- Folding arm of a 190 g quadcopter. It carries one motor and one front landing leg.
- Datum: pivot axis, and the underside of the arm's root at z 0 (mm).
- Hinge: a tapered post, 5.6 across, between thrust faces at z −0.05 and 6.55. The arm swings 115° by hand.
- Motor axis 82 from the pivot, mounting face at z 4.5. Base 13.6 across, M1.6 holes at 90° on a 10 mm circle. Its 17.4 mm bell turns from 4.4 above the face.
- Three 0.8 mm wires run from the motor to the body past the hinge.
- A sprung plunger, 2.9 wide, slides toward the post. Its spring ends 18.5 from the pivot and pushes with 10.5 N.
- A 1.1 mm plate closes the underside, with screws at 30 and 65.
- Ground at z −39, with a 1.5 mm soft pad above it.
- Load: 0.9 N up at the motor, 12 mN·m twist.
- 200,000 a year, dry use.

Wires, plunger and spring all have to go inside, so the arm is an ABS channel open below. A two-plate mould can form that without slides.

- **Beam.** It is 9.6 mm wide with 1.15 mm walls, and 6.5 mm deep at the root to fit between the thrust faces. Beyond the hinge it grows deeper. At the root the side walls alone see 0.9 × 76 / 16 = 4.3 MPa, low for ABS.
- **Hub.** The bore has 0.1 mm of play and the post's taper. Round its boss a way of about 1.1 mm lets the wires pass one above another.
- **Plunger lane.** It is 3.0 mm wide between two ribs. It narrows near the post, so the plunger cannot fall out before assembly.
- **Motor cup.** Its rim ends at z 8.6, 0.3 mm under the bell.
- **Leg.** It is hollow, cored down through the cup's floor, and open at its tip for the pad. The core takes the place of one motor hole, so three screws hold the motor.

The model, in CadQuery:

```python
"""Front right arm."""

import math
import cadquery as cq

THIN = 1.1
RIB = 1
DRAFT = 0.75
SHORT = 5
PILOT = 1.4
BOSS = 3.8
HEAD_DEPTH = 1.6
FRONT_LENGTH = 82
FRONT_Z = 39
ARM_W, ARM_WALL, ROOT_H, HUB_R, CUP_R, CUP_H = 9.6, 1.15, 6.5, 6, 9.5, 8.6
CUP_FLOOR, COVER, NECK_R = 4.5, 1.1, 12.3
COVER_SCREWS, WIRE_PORT, PORT_SPAN = (30, 17), 150, 48  # screws: from the pivot and from the motor
POST_D = 5.6
JOURNAL = 1.3
LEAD_IN = 0.4
HUB_BOSS = 7.6
HUB_ROOM = 10
HUB_PLAY = 0.1
NOSE_R = 1
PLUNGER_W = 2.9
PLUNGER_PLAY = 0.1
PLUNGER_STOP = 5
PLUNGER_END = 10.5
SPRING_FITTED = 8
LEG_TURN, PAD_H = -36, 1.5
LEG_TOP, LEG_TIP = [(1.7, -3.7, 1.5), (8.5, -4.2, 1.3), (9.4, 0, 9)], [(3.4, -2.8, 1.3), (7.9, -3.1, 1.3), (8.6, 0, 6)]
LEG_BORE = [(2.9, -2.5, 0.5), (7.2, -2.9, 0.5), (7.85, 0, 5)], [(4.4, -1.8, 0.4), (6.7, -2, 0.4), (7.3, 0, 4)]  # top and tip
RAMP, TOP, RISE, CANT = (13, 20.5), 6.9, 0.044, 0.15
MOTOR_PCD = 10
MOTOR_SCREW = (1.6, 3)
MOTOR_HOLES = [90, 180, 270]
SHAFT_D = 2


def tan(angle):
    return math.tan(math.radians(angle))


def polar(radius, angle):
    return radius * math.cos(math.radians(angle)), radius * math.sin(math.radians(angle))


def across(half):
    """The whole outline from its -y half."""
    return [*half, *((p[0], -p[1], *p[2:]) for p in reversed(half) if p[1])]


def rect(x0, x1, y0, y1):
    return [(x0, y0), (x1, y0), (x1, y1), (x0, y1)]


def corners(points):
    """Each corner with the unit ways to its neighbours, and its radius."""
    at = [cq.Vector(p[0], p[1]) for p in points]
    return [(p, (at[k - 1] - p).normalized(), (at[(k + 1) % len(at)] - p).normalized(), (*points[k], 0)[2]) for k, p in enumerate(at)]


def inset(points, by):
    """The outline moved inward."""
    moved = []
    for p, back, on, radius in corners(points):
        a, b = cq.Vector(back.y, -back.x), cq.Vector(-on.y, on.x)
        q = p + (a + b) * (by / (1 + a.dot(b)))
        moved.append((q.x, q.y, radius and max(radius - math.copysign(1, on.cross(back).z) * by, 0.25)))
    return moved


def outline(points, z):
    """A closed wire with round corners."""
    turns = []
    for p, back, on, radius in corners(points):
        half = back.getAngle(on) / 2
        run = radius / math.tan(half)
        a, b = p + back * run, p + on * run
        middle = p + (back + on).normalized() * (radius / math.sin(half) - radius)
        turns.append((a, b, cq.Edge.makeThreePointArc(a, middle, b) if radius else None))
    edges = []
    for (_, b, arc), (a, _, _) in zip(turns, turns[1:] + turns[:1]):
        edges += [*([arc] if arc else []), cq.Edge.makeLine(b, a)]
    return cq.Wire.assembleEdges(edges).moved(cq.Location(cq.Vector(0, 0, z)))


def tower(*levels):
    """A loft through (height, outline) levels."""
    return cq.Workplane(obj=cq.Solid.makeLoft([outline(points, z) for z, points in levels], True))


def drafted(points, root, tip, draft=DRAFT):
    """A block that has this outline at its root and narrows to its tip."""
    return tower((root, points), (tip, inset(points, abs(tip - root) * tan(draft))))


def rib(points, root, tip):
    """A block that has this outline at its tip and widens to its root."""
    return drafted(points, tip, root, -DRAFT)


def cone(at, z0, z1, d0, d1):
    way = cq.Vector(0, 0, math.copysign(1, z1 - z0))
    return cq.Workplane(obj=cq.Solid.makeCone(d0 / 2, d1 / 2, abs(z1 - z0), cq.Vector(*at, z0), way))


def post(at, root, tip, d=BOSS):
    """A drafted boss or core pin, d across at its tip."""
    return cone(at, root, tip, d + 2 * abs(tip - root) * tan(DRAFT), d)


def pilot(at, mouth, floor):
    """The tapered hole that a tapping screw forms its thread in."""
    return cone(at, mouth, floor, PILOT, PILOT - 2 * abs(floor - mouth) * tan(0.6))


def box(x0, x1, y0, y1, z0, z1):
    return cq.Workplane(origin=(x0, y0, z0)).box(x1 - x0, y1 - y0, z1 - z0, centered=False)


def keyhole(deep):
    """Hub, beam and motor cup in plan."""
    hub, cup, half = HUB_R - deep, CUP_R - deep, ARM_W / 2 - deep
    hub_fillet, cup_fillet = 2 + deep, 4 + deep
    # centres of the fillets, from the hub and from the cup
    hub_x, hub_y = math.sqrt((hub + hub_fillet) ** 2 - (half + hub_fillet) ** 2), half + hub_fillet
    cup_x, cup_y = math.sqrt((cup + cup_fillet) ** 2 - (half + cup_fillet) ** 2), half + cup_fillet
    k, m = hub / (hub + hub_fillet), cup / (cup + cup_fillet)
    return (
        cq.Workplane(origin=(0, 0, -3))
        .moveTo(hub_x, -half)
        .lineTo(FRONT_LENGTH - cup_x, -half)
        .tangentArcPoint((FRONT_LENGTH - cup_x * m, -cup_y * m), relative=False)
        .threePointArc((FRONT_LENGTH + cup, 0), (FRONT_LENGTH - cup_x * m, cup_y * m))
        .tangentArcPoint((FRONT_LENGTH - cup_x, half), relative=False)
        .lineTo(hub_x, half)
        .tangentArcPoint((hub_x * k, hub_y * k), relative=False)
        .threePointArc((-hub, 0), (hub_x * k, -hub_y * k))
        .tangentArcPoint((hub_x, -half), relative=False)
        .close()
    )


def arm_body(deep=0):
    length = FRONT_LENGTH
    front, rear = ((s + deep / 2, t * ARM_W / 2) for s, t in zip(RAMP, (-1, 1)))
    edge = [(front[0] + (rear[0] - front[0]) * k, front[1] + ARM_W * k) for k in (1.5, -0.5)]

    def ramp(ahead):
        return [*((s + ahead, t) for s, t in edge), (length - 4, edge[1][1]), (length - 4, edge[0][1])]

    roof = cq.Plane(origin=(0, 0, TOP - deep), xDir=(1, 0, RISE), normal=(-RISE, -CANT, 1))
    top = (
        tower((ROOT_H - deep - 2, ramp(-2)), (ROOT_H - deep + 6, ramp(6)))
        .cut(cq.Workplane(roof).rect(300, 300).extrude(30))
        .cut(cone((length, 0), CUP_H - deep, CUP_H - deep + 6, 2 * NECK_R + deep, 2 * NECK_R + deep + 6))
        .union(box(-10, length + 12, -12, 12, -6, ROOT_H - deep))
        .union(box(length - NECK_R - 1, length + 12, -12, 12, -6, CUP_H - deep))
    )
    body = keyhole(deep).extrude(16, taper=DRAFT).intersect(top)
    if not deep:
        start, end = ROOT_H, length - NECK_R + 1
        for side in (-1, 1):
            t = side * (ARM_W / 2 - 0.5)
            bevel = cq.Plane(origin=(0, t, TOP + CANT * t), xDir=(1, 0, RISE), normal=(-RISE, side, 1))
            body = body.cut(cq.Workplane(bevel).moveTo((start + end) / 2, 0).rect(end - start, 3).extrude(1))
    return body


def wire_ports():
    """The ways of the motor's wires into the cup and out of the hub."""
    length = FRONT_LENGTH
    cup = tower((0, rect(length - 13, length - 6.5, -2.6, 2.6)), (CUP_H - ARM_WALL, rect(length - 13, length - 7.9, -2.4, 2.4)))
    sector = [polar(HUB_BOSS / 2 + 0.6, -PORT_SPAN / 2), polar(HUB_R + 2, -PORT_SPAN / 2), polar(HUB_R + 2, PORT_SPAN / 2), polar(HUB_BOSS / 2 + 0.6, PORT_SPAN / 2)]
    hub = drafted(sector, -1, ROOT_H - ARM_WALL - 0.05, 2)
    return cup, hub.rotate((0, 0, 0), (0, 0, 1), WIRE_PORT)


def hub_bore():
    """It tapers with the post."""
    return post((0, 0), ROOT_H + 1, -1, POST_D + HUB_PLAY - 2 * (1 + JOURNAL + LEAD_IN) * tan(DRAFT))


def leg_place(body):
    return body.rotate((0, 0, 0), (0, 0, 1), LEG_TURN).translate((FRONT_LENGTH, 0, 0))


def leg():
    """The landing leg, from the arm's underside to the pad."""
    return leg_place(tower((0, across(LEG_TOP)), (PAD_H - FRONT_Z, across(LEG_TIP))))


def leg_root(height):
    return leg_place(drafted(across(LEG_TOP), 0, height, -DRAFT))


def leg_bore():
    """The leg's core, open at its tip for the pad."""
    return leg_place(tower((CUP_FLOOR, across(LEG_BORE[0])), (PAD_H - FRONT_Z, across(LEG_BORE[1]))))


def make_front_left_arm():
    length, ceiling = FRONT_LENGTH, ROOT_H - ARM_WALL
    seat, land = PLUNGER_END + SPRING_FITTED, HEAD_DEPTH + THIN
    lane, neck = (PLUNGER_W + PLUNGER_PLAY) / 2, NOSE_R + PLUNGER_PLAY / 2
    cover_screws = [(COVER_SCREWS[0], 0), (length - COVER_SCREWS[1], 0)]
    within = arm_body(ARM_WALL / 2)

    room = (
        arm_body(ARM_WALL)
        .union(cone((0, 0), -1, ceiling, HUB_ROOM, HUB_ROOM - 2 * (ceiling + 1) * tan(0.6)))
        .cut(cq.Workplane(origin=(length, 0, CUP_FLOOR - 1.2)).circle(CUP_R).extrude(20 - CUP_FLOOR + 1.2))
    )
    part = arm_body().cut(room).cut(post((length, 0), 20, CUP_FLOOR, 2 * (CUP_R - ARM_WALL) - 0.4))

    # hub, detent channel and screw bosses
    part = part.union(post((0, 0), ceiling + 0.5, 0, HUB_BOSS))
    part = part.union(rib(rect(2.5, seat + THIN, -lane - RIB, lane + RIB), ROOT_H + 2, COVER).intersect(within))
    for turn in (45, 85, 125, 165):
        web = rib(rect(3.3, HUB_R - 0.6, -0.6, 0.6), ceiling + 0.5, COVER + 0.1)
        part = part.union(web.rotate((0, 0, 0), (0, 0, 1), -turn))
    for s in (6, 9):
        part = part.union(rib(rect(s, s + THIN, -4.1, -2), ceiling + 0.5, COVER + 0.1))
    channel = across([(2, -neck), (PLUNGER_STOP, -neck), (PLUNGER_STOP, -lane), (seat, -lane)])
    part = part.cut(hub_bore()).cut(drafted(channel, ceiling, -0.1, -0.6))
    for at in cover_screws:
        part = part.union(post(at, TOP + RISE * at[0] - 0.7, land))
    for at in cover_screws:
        part = part.cut(pilot(at, land, land + SHORT - THIN + 0.5))
    for port in wire_ports():
        part = part.cut(port)
    part = part.cut(box(-20, 120, -30, 30, -60, 0))

    # the leg, cored through the cup's floor, and the motor's holes
    part = (
        part.union(leg())
        .union(leg_root(CUP_FLOOR - 0.6).intersect(within))
        .union(leg_place(rib(rect(7.4, CUP_R, -3.3, 3.3), CUP_FLOOR - 0.6, 0)).intersect(within))
    )
    holes = (
        cq.Workplane()
        .circle((SHAFT_D + 0.8) / 2)
        .pushPoints([polar(MOTOR_PCD / 2, turn) for turn in MOTOR_HOLES])
        .circle((MOTOR_SCREW[0] + 0.3) / 2)
        .extrude(20)
    )
    return part.cut(leg_bore()).cut(leg_place(holes))


result = make_front_left_arm().mirror("XZ")
```
